A sliding button on the left flank of a mouse lowers the bonding head of our wire bonder, in proportion to how far it is pressed. It acts on the plunger of an analogue key with 2.5 mm of stroke, whose own spring returns both.

Datum: the centre of the plunger's tip, 3.5 mm across, facing outward. The mouse shell guides the button in an opening 26 mm long and 14 mm high with 5 mm corners, centred 1 mm above the datum. At mid-height the shell's curved surface lies about 10 mm outward, and it flares further out toward the bottom. An upright 2 mm pin in the shell, 5.5 mm outward, ends 3 mm below the datum. It should keep the button in.

The shell lifts off with the button in it, and on its return the button comes down past the plunger from above. The load is a light finger press. We build 300 machines a year.

At 300 a year an injection tool would hardly pay, so the button is polyurethane cast in a mould and painted black. It is a solid block, 25.5 x 13.5 mm, with 0.25 mm of play all round in its opening.

The outer face repeats the shell's curve, moved out by 3 mm. At mid-height it therefore still stands 0.5 mm proud after the full 2.5 mm stroke, and the finger keeps its hold. Lower down, where the shell flares, the face is cut flat.

A flat back meets the plunger. Its lower edge is a ramp 2.8 mm deep, which lets the button slide down past the plunger when the shell is put back, instead of landing on it.

The pin stands in a slot in the underside, 2.5 mm wide and 5 mm long. That gives the 2 mm pin the stroke and 0.25 mm to spare at each end, so the key sets the travel and the pin only stops the button from falling out.

The model, in build123d:

```python
"""Height button, drawn in its place in the mouse: the centre of the plunger's tip is at (42, -21, 24), -y points outward and z up."""

import functools
from build123d import *

X, Y, Z = Vector(1, 0, 0), Vector(0, 1, 0), Vector(0, 0, 1)
ADD, CUT, KEEP = Mode.ADD, Mode.SUBTRACT, Mode.INTERSECT
SIDES = (-1, 1)


def seat(at, out=Z, across=None):
    """A place whose z axis points out of the work, as a screw's head does."""
    return Location(Plane(origin=at, z_dir=out, x_dir=across))


KEYS = [seat((-22, s * 11, 24)) for s in SIDES] + [seat((42, -10, 24), -Y, X)]
HEIGHT_STROKE = 2.5
KEY_HS = (7, 7, 11)
BUTTON_PIN_D = 2
BUTTON_PLAY = 0.25
BUTTON_STOP, BUTTON_STOP_L = Pos(KEYS[2].position.X, -26.5, 13), 8


def outline(*corners):
    """A closed sketch through (u, v) or (u, v, corner radius)."""
    with BuildSketch(mode=Mode.PRIVATE) as sketch:
        Polygon(*[c[:2] for c in corners], align=None)
        for c in corners:
            if len(c) > 2 and c[2] > 0:
                fillet(sketch.vertices().sort_by_distance((*c[:2], 0))[0], c[2])
    return sketch.sketch


def oblong(us, vs, r=0):
    return outline((us[0], vs[0], r), (us[1], vs[0], r), (us[1], vs[1], r), (us[0], vs[1], r))


def slot(a, b, width):
    with BuildSketch(mode=Mode.PRIVATE) as sketch:
        SlotCenterPoint(((a[0] + b[0]) / 2, (a[1] + b[1]) / 2), b, width)
    return sketch.sketch


def prism(sketch, plane, a, b, taper=0):
    """The sketch on the plane, drawn from height a to b, narrowing toward b."""
    face = sketch.face() if sketch.face().normal_at().Z > 0 else -sketch.face()
    solid = Solid.extrude_taper(face, Z * abs(b - a), taper) if taper else Solid.extrude(face, Z * abs(b - a))
    return plane.offset(a) * (solid if solid.center().Z * (b - a) > 0 else solid.mirror(Plane.XY))


def plan(sketch, z0, z1, mode=ADD, taper=0):
    add(prism(sketch, Plane.XY, z0, z1, taper), mode=mode)


def front(sketch, x0, x1, mode=ADD, taper=0):
    add(prism(sketch, Plane.YZ, x0, x1, taper), mode=mode)


SKIRT = ((-70, 0), (-59, 35), (-28, 57), (10, 62), (48, 55), (73, 33), (80, 0))
HUMP = ((-38, 0), (-33, 21), (-12, 29), (18, 31), (49, 30), (68, 20), (74, 0))
CREST, BRIM = Vector(9, 0, 0), 31
MOUSE_RISE = ((0, 1), (1.3, 8.5), (7, 14.3), (18, 16.5), (28.5, 19), (BRIM, 26), (33.5, 38), (40, 48.5), (49, 53.7), (57.5, 55))


def mouse_wire(way, inset, z):
    """A level line of the shell: the skirt's outline passes into the hump's across the brim, and that shrinks to the crest."""
    half = [Vector(a) + (Vector(b) - a) * min(way / BRIM, 1) + (CREST - b) * max(way / BRIM - 1, 0) for a, b in zip(SKIRT, HUMP)]
    points = [p - (p - CREST).normalized() * inset + Z * z for p in half + [Vector(p.X, -p.Y) for p in half[-2:0:-1]]]
    tangents = [(ahead - back) / 2 for back, ahead in zip(points[-1:] + points, points[1:] + points[:1])]
    return Wire([Edge.make_spline(points, tangents, periodic=True, parameters=list(range(len(points) + 1)), scale=False)])


@functools.cache
def mouse_body(inset):
    rise = Edge.make_spline([Vector(p) for p in MOUSE_RISE])
    return Solid.make_loft([mouse_wire(p.X, inset, p.Y - inset) for p in rise.positions([k / 24 for k in range(25)])])


def key_field(k, gap):
    """The room that a mouse button takes out of the hump."""
    if k < 2:
        return prism(oblong((-45, 2 - gap), (26 + gap, 60)), Plane.XZ, -SIDES[k] * gap / 2, -SIDES[k] * 40)
    return prism(oblong((29 + gap, 55 - gap), (18 + gap, 32 - gap), 5 - gap), Plane.XZ, 18, 40)


(x, y, z), back = BUTTON_STOP.position, KEYS[2].position.Y - KEY_HS[2]
with BuildPart() as button:
    add(Pos(0, -3, 0) * mouse_body(0))
    add(key_field(2, BUTTON_PLAY), mode=KEEP)
    split(bisect_by=Plane.XZ.offset(35.6), keep=Keep.BOTTOM)
    front(outline((back - 3, 18), (back, 21.5), (back, 35), (0, 35), (0, 18)), 0, 60, CUT)  # the ramp lets the shell down past the plunger
    plan(slot((x, y), (x, y - HEIGHT_STROKE), BUTTON_PIN_D + 2 * BUTTON_PLAY), z, z + BUTTON_STOP_L + 0.5, CUT)

result = button.part
```
